- Side post of a forklift's load backrest, one at each end of the fork carrier.
- Datum: the centre of the carrier's lower bar end. The upper bar's centre is 297 mm above. Both ends are flat, 31.75 mm deep and 76.2 mm high, with two M12 threads 20 mm above and below their centres.
- A sheet beam joins both posts: its top flange lies 574 mm above the datum, and its front sheet 50 mm ahead of the bars' middle. The sheet reaches down to 421 mm above the datum.
- The forks, 40 mm thick, slide sideways on the carrier. Their backs are 32 mm ahead of the bars' middle, and they must not leave the carrier's end.
- With the mast 6° back, 2,000 kg can lean on the backrest with 2.05 kN, half on each post.
- 600 a year, in warehouse air.

A flat strip on edge is stiff in the direction in which the load leans, and bolts straight to the bars' ends. I cut it from 12.7 mm S355, 70 mm wide and 619 mm long, with 8 mm corners so that nothing snags.

If the whole lean lands on the beam, each post takes 1.03 kN about 183 mm above its top bolt, or 190 Nm. Through the 13.5 mm hole there the section still has 8,150 mm³, so the stress is 23 MPa.

The width has a second use. The front edge stands 50 mm ahead of the bolts and so overlaps the forks by 18 mm. A fork pushed outward meets the post before it can leave the carrier. Four bolts in two pairs let the backrest come off without cutting a weld.

The model, in build123d:

```python
"""Backrest post.

The forks point to -x, and z is up. The brief's datum lies at x = -328.2, z = 161.
"""

import math
from functools import cache
from build123d import *

def grid(us, vs):
    return [(u, v) for u in us for v in vs]


def span(size, middle=0):
    return middle - size / 2, middle + size / 2


def oblong(us, vs, radius=0):
    return [(us[0], vs[0], radius), (us[1], vs[0], radius), (us[1], vs[1], radius), (us[0], vs[1], radius)]


T5 = 4.76
T13 = 12.7
T16 = 15.88
T32 = 31.75
CLEAR = {3: 3.4, 4: 4.5, 5: 5.5, 6: 6.6, 8: 9, 10: 11, 12: 13.5, 16: 17.5}
RAISED = 30
FORK_FACE = -400
FORK_THICK = 40
FORK_BACK = FORK_FACE + FORK_THICK
FORK_PLATE_Z = (RAISED + 76, RAISED + 76 + 407)
SHIFT_Z = sum(FORK_PLATE_Z) / 2
BACKING_X, BACKING_PITCH = (FORK_BACK + T16, FORK_BACK + T16 + T32), 297
BACKREST_X = (-378, -308)
BACKREST_Z = (116, 740)
BACKREST_BOLTS = grid((sum(BACKING_X) / 2,), [z for middle in span(BACKING_PITCH, SHIFT_Z) for z in span(40, middle)])
WAY = {"x": Vector(1, 0, 0), "y": Vector(0, 1, 0), "z": Vector(0, 0, 1)}
CUT = Mode.SUBTRACT


def spot(axis, at, u, v):
    """A point on the plane square to that axis: u and v are the other two coordinates, in the order x, y, z."""
    return Vector({"x": (at, u, v), "y": (u, at, v), "z": (u, v, at)}[axis])


def centre_line(corners, closed=False):
    """Lines and tangent arcs through corners (x, y, z, radius)."""
    points, runs, edges = [Vector(c[:3]) for c in corners], [], []
    for k, (corner, p) in enumerate(zip(corners, points)):
        if len(corner) < 4 or not corner[3]:
            runs.append([p])
            continue
        back, on = (points[k - 1] - p).normalized(), (points[(k + 1) % len(points)] - p).normalized()
        half, r = math.acos(back.dot(on)) / 2, corner[3]
        runs.append([p + back * (r / math.tan(half)), p + (back + on).normalized() * (r / math.sin(half) - r), p + on * (r / math.tan(half))])
    for k, run in enumerate(runs):
        following = runs[(k + 1) % len(runs)][0]
        if len(run) == 3:
            edges.append(Edge.make_three_point_arc(*run))
        if (closed or k < len(runs) - 1) and (following - run[-1]).length > 1e-6:
            edges.append(Edge.make_line(run[-1], following))
    return Wire(edges)


def sketch(axis, at, corners):
    """A closed outline of corners (u, v, radius) on the plane square to that axis."""
    with BuildSketch({"x": Plane.YZ.offset(at), "y": Plane.XZ.offset(-at), "z": Plane.XY.offset(at)}[axis], mode=Mode.PRIVATE) as outline:
        make_face(centre_line([(c[0], c[1], 0, *c[2:]) for c in corners], closed=True).edges())
    return outline.sketch


def prism(axis, start, end, corners, mode=Mode.ADD):
    extrude(sketch(axis, start, corners), end - start, dir=WAY[axis], mode=mode)


def seats(axis, at, centres, way=1):
    """Places whose z points along the axis (way -1: against it)."""
    return [Location(Plane(spot(axis, at, *c), WAY["y" if axis == "x" else "x"], WAY[axis] * way)) for c in centres]


def boss(axis, start, end, diameter, centres=((0, 0),), mode=Mode.ADD):
    with Locations(*seats(axis, (start + end) / 2, centres)):
        Cylinder(diameter / 2, abs(end - start), mode=mode)


def drill(axis, start, end, diameter, centres=((0, 0),)):
    boss(axis, start, end, diameter, centres, CUT)


@cache
def make_backrest_post():
    with BuildPart() as post:
        prism("y", 0, T13, oblong(BACKREST_X, (BACKREST_Z[0], BACKREST_Z[1] - T5), 8))
        drill("y", 0, T13, CLEAR[12], BACKREST_BOLTS)
    return post.part


result = make_backrest_post()
```
